At the air outlet end of a generator housing, the head of each corner post gets a flat cover on its outer side face. The cover carries on the line of the top rail, which butts against the post.

The post is a hollow section 160 mm wide, with outer corners of 12 mm radius. The rail is 100 mm high, and its top is level with the post's. The cover should lie flat on the post and stay within the rail's height.

It carries no load, but it stands outdoors in rain and at -15 to 40 °C, and people can touch it. Two go on each housing, 80 a year.

Since nothing loads this cover, its size follows from the faces around it. It is a flat piece of S235, 126 × 96 × 2 mm, laser-cut.

The post's side face is flat over 160 − 2 × 12 = 136 mm. A width of 126 mm leaves 5 mm at each side, so the cover's edges don't hang over the rounded corners. A height of 96 mm keeps it 2 mm inside the rail's upper and lower lines.

A 12 mm hole in the middle takes a plug weld, which holds the centre against the post. The piece is tumbled after cutting, because its edges stay open to the hand, and is painted with the housing after welding.

The plug weld alone would leave the joint open round the edges, where rain would creep in and rust the bare faces behind the cover. A bead of paintable sealant therefore closes it all round, after welding and before painting. It is a 2 mm fillet, as high as the cover is thick, and it just fits on the 2 mm of post left above the cover.

CAD program (OpenSCAD, mm):

```openscad
// Corner cover.

$fn = 96;

corner_cap = [126, 96, 2];
hole_d = 12;
eps = 0.1;

// A flat piece with a hole through its middle. Its back lies on the post at y = 0, and its outer face is on y = -2.
// The sealant round its edges is laid after welding and isn't drawn.
module corner_cover() {
    difference() {
        translate([-corner_cap[0] / 2, -corner_cap[2], -corner_cap[1] / 2])
            cube([corner_cap[0], corner_cap[2], corner_cap[1]]);
        translate([0, eps, 0])
            rotate([90, 0, 0])
                cylinder(d = hole_d, h = corner_cap[2] + 2 * eps);
    }
}

corner_cover();
```
